One hub serves all four wheels of a 1.7 t chassis, driven at the rear and idle in front, 800 a year, in wet and salt. Along its axis, outward from the tyre's middle plane, a bearing inner ring of 40 mm bore lies from -27 to +10 mm with a 17 mm high M40 x 1.5 nut inboard of it; the fixed housing ends at +17; a brake disc, 5 mm thick inside a 132 mm bell, seats at +30 with a 4 mm steel wheel on it, both centred on 60 mm with four M12 x 1.5 bolts on 100 mm, and a cap grips that centring from +40 to +48. The rear shaft, 30 mm thick, ends at +41 at most, in 32 mm of JIS D 2001 spline 28 x 26 x 1, must not creep outward and brings 560 N m, while the tyre, 280 mm in radius, adds 4.2 kN upward and 4.2 kN sideways.

Every surface but spline and bolt holes is round, so the hub is turned in two chuckings from quenched and tempered 42CrMo4 bar, then broached and tapped. The bearing seat is ground to 40.03 mm for a press fit.

The side force bends the 50 mm shank behind the flange with 4.2 kN x 280 mm and the wheel load adds 4.2 kN x 18 mm, 1,250 N m in all. Over 11,060 mm³ that is 113 MPa, so a 5 mm radius blends flange into shank. The undercut beside the bearing is weaker: 3,620 mm³, or about 335 MPa if the clamped ring took no share. It needs a fatigue test.

The flange, 126 mm across, clears the bell by 3 mm and the housing by 1 mm.

A groove outside the spline takes a circlip and washer that stop the shaft. Inboard the bore opens to 31 mm for the shaft, which leaves 3.3 mm of wall under the thread's relief.

CAD program (FreeCAD, mm):

```python
"""Hub. Full-floating; its nut is M40 x 1.5, its face takes a 4 x 100 wheel on M12 x 1.5 bolts. At the front the spline stays empty"""

import math
import FreeCAD as App
import Part
from FreeCAD import Vector

BEARING_AT = -27
BEARING_BORE = 40
BEARING_W = 37
HUB_FACE = 30
WHEEL_PCD = 100
WHEEL_PILOT = 60
HUB_NOSE = 48
SPLINE, SPLINE_SHIFT = (1, 26), 0.8  # module and teeth of the automotive involute spline JIS D 2001, 28 x 26 x 1; that standard's shift, on a pressure angle of 20 degrees
SPLINE_WIDE = 0.03
SHAFT_D, SHAFT_END, SPLINE_L, WASHER_T, HUB_NUT_H = 30, 41, 32, 2, 17
RELIEF_R, RELIEF_DEPTH, RELIEF_FLAT, NECK_R = 1, 0.4, 1.5, 1.25  # at the shoulders of shafts


def polar(radius, *angles, y=0):
    return [(radius * math.cos(math.radians(a)), y + radius * math.sin(math.radians(a))) for a in angles]


def turned(profile, rounds=()):
    """A profile of (radius, z) turned about z. rounds: (point, radius) for corners that are blended."""
    radii = dict(rounds)
    corners = [Vector(r, 0, z) for r, z in profile]
    bends = []
    for i, corner in enumerate(corners):
        radius = radii.get(profile[i])
        if radius:
            before = (corners[i - 1] - corner).normalize()
            after = (corners[(i + 1) % len(corners)] - corner).normalize()
            half = before.getAngle(after) / 2
            reach = radius / math.tan(half)
            middle = corner + (before + after).normalize() * (radius / math.sin(half) - radius)
            bends.append((corner + before * reach, middle, corner + after * reach))
        else:
            bends.append((corner,))
    edges = []
    for i, bend in enumerate(bends):
        edges.append(Part.LineSegment(bends[i - 1][-1], bend[0]).toShape())
        if len(bend) == 3:
            edges.append(Part.Arc(*bend).toShape())
    return Part.Face(Part.Wire(edges)).revolve(Vector(0, 0, 0), Vector(0, 0, 1), 360)


def relieved(outside, corners, necks=()):
    """Profile and blends, with an undercut at these corners; the corners of a neck (diameter, from, to) are only rounded."""
    ways, points, rounds = {(r, z): way for r, z, way in corners}, [], []
    for r, z in outside:
        way = ways.get((r, z))
        if way and not any(2 * r == neck[0] for neck in necks):
            notch = [(r - RELIEF_DEPTH, z), (r - RELIEF_DEPTH, z + way * RELIEF_FLAT), (r, z + way * (RELIEF_FLAT + RELIEF_DEPTH))]
            points, rounds = points + notch[::way], rounds + [(point, RELIEF_R) for point in notch[:2]]
        else:
            points, rounds = points + [(r, z)], rounds + [((r, z), NECK_R)] * bool(way)
    return points, rounds


def ring(bore, outside, width, z=0):
    return turned([(bore / 2, z), (outside / 2, z), (outside / 2, z + width), (bore / 2, z + width)])


def tooth_half(module, teeth, radius, backlash, shift=0):
    """Half the angle of an involute tooth at a radius, in degrees."""
    pitch, pressure = module * teeth / 2, math.radians(20)
    here, thickness = math.acos(min(1, pitch * math.cos(pressure) / radius)), module * (math.pi / 2 + 2 * shift * math.tan(pressure)) - backlash
    return math.degrees(thickness / (2 * pitch) + math.tan(pressure) - pressure - math.tan(here) + here)


def spline_d(module, teeth):
    """Diameters of a JIS D 2001 spline: the shaft's root and tip, the hub's tip and root. The hob takes the shaft's root half a module under the standard's greatest."""
    reference = module * (teeth + 2 * SPLINE_SHIFT + 0.4)
    return reference - 2.9 * module, reference - 0.2 * module, reference - 2 * module, reference


def spline_hole(module, teeth):
    """Corners of a broached JIS D 2001 hub."""
    tip, root = (d / 2 for d in spline_d(module, teeth)[2:])
    flank = [(r, tooth_half(module, teeth, r, -SPLINE_WIDE, SPLINE_SHIFT)) for r in (tip, (tip + root) / 2, root)]
    tooth = [(r, -half) for r, half in flank] + flank[::-1]
    return [polar(r, 360 * k / teeth + a)[0] for k in range(teeth) for r, a in tooth]


WHEEL_BOLTS = polar(WHEEL_PCD / 2, 0, 90, 180, 270)
BEARING_END = BEARING_AT + BEARING_W
CLIP_30 = (31.4, 1.3)
HUB_SEAT = (BEARING_BORE + 0.03) / 2
HUB_TAIL, HUB_FLANGE, HUB_SPLINE = BEARING_AT - HUB_NUT_H - 3, HUB_FACE - 12, SHAFT_END - SPLINE_L
HUB_RELIEF, HUB_SHOULDER = (37.6, BEARING_AT - 2, 3), (HUB_SEAT, BEARING_END, -1)  # the thread's: diameter, from, width
HUB_OUTSIDE = [(18.8, HUB_TAIL), (BEARING_BORE / 2, HUB_TAIL + 1.2), (BEARING_BORE / 2, HUB_RELIEF[1]), (HUB_SEAT, sum(HUB_RELIEF[1:])), (HUB_SEAT, BEARING_END), (25, BEARING_END), (25, HUB_FLANGE), (63, HUB_FLANGE), (63, HUB_FACE), (WHEEL_PILOT / 2, HUB_FACE), (WHEEL_PILOT / 2, HUB_NOSE - 1), (WHEEL_PILOT / 2 - 1, HUB_NOSE)]
HUB_ROOT, HUB_ROOT_R = HUB_OUTSIDE[6], 5  # the blend behind the flange, which the wheel bends once a turn
HUB_BORE = [(15.5, HUB_NOSE), (15, HUB_NOSE - 0.5), (15, SHAFT_END), (12.8, SHAFT_END), (12.8, HUB_SPLINE), (SHAFT_D / 2 + 0.5, HUB_SPLINE), (SHAFT_D / 2 + 0.5, HUB_TAIL)]

profile, rounds = relieved(HUB_OUTSIDE + HUB_BORE, [HUB_SHOULDER])
body = turned(profile, [*rounds, (HUB_ROOT, HUB_ROOT_R)])
grooves = [ring(20, *CLIP_30, SHAFT_END + WASHER_T), ring(HUB_RELIEF[0], 42, HUB_RELIEF[2], HUB_RELIEF[1])]
for groove in grooves:
    body = body.cut(groove)

corners = [Vector(x, y, HUB_SPLINE) for x, y in spline_hole(*SPLINE)]
spline = Part.Face(Part.makePolygon(corners + corners[:1])).extrude(Vector(0, 0, SPLINE_L))
body = body.cut(spline)

for x, y in WHEEL_BOLTS:
    body = body.cut(Part.makeCylinder(6, HUB_FACE - HUB_FLANGE + 2, Vector(x, y, HUB_FLANGE - 1)))

result = body
Part.show(result)
```
